Design the corner post for a range of low instrument cabinets. Every cabinet has four and a station has four cabinets, so 192 a year.

The cabinets are 810 mm high. At each post, horizontal rails of 30 × 30 mm section arrive from two sides at right angles, with their centrelines 15 mm and 795 mm above the foot. Each rail has an M6 thread in the middle of its end. Plastic wall panels, 6 mm thick, fit between the posts and must be free to grow when warm. A plastic cap with a 5 mm peg closes the top.

The cabinets carry only their own panels, stop buttons and a hand scanner, but people lean on them. Fitters should be able to take a cabinet apart with one hexagon key. No brackets inside, please: the instruments need the room.

A slotted 30 × 30 mm profile in 6063 does most of this as bought. Its 6.4 mm slots hold the 6 mm panels and let them slide as they grow, and its 5 mm core takes the cap's peg. It matches the rails' section, so the faces are flush.

The rails join without brackets. A button screw sits in each rail's end, and its head slides along the post's slot. To tighten it, the key must reach the head from the far side of the post. So 7 mm holes go right through, in both directions, at 15 mm and 795 mm height, in line with the rails' threads.

The post is sawn to 810 mm and drilled at two heights. Both ends are alike and all four sides are slotted, so one piece serves every corner.

The part in CadQuery (millimetres):

```python
"""Cabinet upright, standing along z. z = 0 is at half its height, so the foot is at z = -405."""

import cadquery as cq

CABINET_H = 810
BAR = 30
BAR_CORE = 5
BAR_SLOT = 6.4
BAR_LIP = 2
BAR_ROOM = 15
BAR_DEPTH = 8
KEY_HOLE = 7

face, lip, floor = BAR / 2, BAR / 2 - BAR_LIP, BAR / 2 - BAR_DEPTH
half = [(face, BAR_SLOT / 2), (lip, BAR_SLOT / 2), (lip, BAR_ROOM / 2), (floor + 3, BAR_ROOM / 2), (floor, BAR_ROOM / 2 - 3)]
slot = (
    cq.Workplane("XY")
    .polyline(half + [(x, -y) for x, y in half[::-1]])
    .close()
    .extrude(CABINET_H / 2, both=True)
)

bar = (
    cq.Workplane("XY")
    .box(BAR, BAR, CABINET_H)
    .edges("|Z")
    .fillet(2)
)
for angle in (0, 90, 180, 270):
    bar = bar.cut(slot.rotate((0, 0, 0), (0, 0, 1), angle))
bar = bar.cut(cq.Workplane("XY").circle(BAR_CORE / 2).extrude(CABINET_H / 2, both=True))

for plane in ("YZ", "XZ"):
    key_holes = (
        cq.Workplane(plane)
        .rarray(1, CABINET_H - BAR, 1, 2)
        .circle(KEY_HOLE / 2)
        .extrude(BAR / 2, both=True)
    )
    bar = bar.cut(key_holes)  # for the hexagon key

result = bar
```
